Each planet of a hub reducer's slow stage turns on a fixed pin, three to a wheel and 600 a year. The planet is 40 mm wide and runs on two needle bearings HK2520 side by side, which have no inner rings, between two 1 mm thrust shims of 25 mm bore; the pin is held at both ends in 20 mm reamed holes, one 9 mm deep in the axle and one through a 12 mm cover, whose facing walls stand 42.5 mm apart. At the drive's peak the planet pushes sideways with 15.8 kN. The cover must seat on the axle's posts and not on the pins, and everything runs in semi-fluid grease.

The needles run straight on the pin, so its surface must be a bearing raceway. That calls for 100Cr6, turned, hardened through and ground to 25 mm.

Both ends step down to 20.05 mm, a 0.05 mm press in the reamed holes, so the pin can't creep. One shoulder seats against the axle. The other stops 0.2 mm short of the cover, which leaves the cover free to seat on its posts. Each end is 8.5 mm long and so can't touch the bottom of the 9 mm hole.

Held at both ends, the pin bends little. Taking the supports at mid-grip, 51 mm apart, the moment is 15.8 kN × (2 × 51 − 40)/8 mm = 122 N m, or 80 N/mm² in the 25 mm section. A pin held at one end would carry the whole load on one neck.

Relief grooves 0.2 mm deep beside the shoulders let the grinding wheel run out, with rounded corners. The weakest neck is still 19.6 mm and sees 26 N/mm² of shear.

The part in OpenSCAD (millimetres):

```openscad
// Second planet pin.

$fn = 96;

EDGE = 0.5;
PRESS = 0.05;
RELIEF = [0.2, 2, 0.6, 15];  // DIN 509 E, beside a ground shoulder: depth, width, corner radius, ramp angle
FLANGE_IN = 46.5;
NEEDLE2 = [25, 32, 20];
CASE_BACK = 4;
PIN2_END = 20;
PIN2_END_L = 8.5;
PIN2_SHOULDER = CASE_BACK + 0.2;

// Section of a neck in a seat of diameter d that runs from its shoulder along way: round corner, floor and ramp.
module undercut(d, shoulder, way, sizes = RELIEF) {
    depth = sizes[0];
    width = sizes[1];
    corner = sizes[2];
    ramp = sizes[3];
    floor_r = d / 2 - depth;
    rise = corner + 1;
    steps = $fn / 4;
    outline = concat(
        [for (i = [0 : steps])
            let (a = 270 - 90 * i / steps)
            [floor_r + corner + corner * cos(a), corner + corner * sin(a)]],
        [
            [floor_r, width - depth / tan(ramp)],
            [floor_r + rise, width + (rise - depth) / tan(ramp)],
            [floor_r + rise, 0]
        ]
    );
    polygon([for (p = outline) [p[0], shoulder + way * p[1]]]);
}

// Half section of the turned pin, outer corners chamfered by EDGE.
module second_pin_outside() {
    end_r = (PIN2_END + PRESS) / 2;
    needle_r = NEEDLE2[0] / 2;
    bottom = PIN2_SHOULDER - PIN2_END_L;
    top = FLANGE_IN + PIN2_END_L;
    polygon([
        [0, bottom],
        [end_r - EDGE, bottom],
        [end_r, bottom + EDGE],
        [end_r, PIN2_SHOULDER],
        [needle_r - EDGE, PIN2_SHOULDER],
        [needle_r, PIN2_SHOULDER + EDGE],
        [needle_r, FLANGE_IN - EDGE],
        [needle_r - EDGE, FLANGE_IN],
        [end_r, FLANGE_IN],
        [end_r, top - EDGE],
        [end_r - EDGE, top],
        [0, top]
    ]);
}

module pin() {
    rotate_extrude()
        difference() {
            second_pin_outside();
            undercut(PIN2_END, PIN2_SHOULDER, -1);
            undercut(PIN2_END, FLANGE_IN, 1);
        }
}

pin();
```
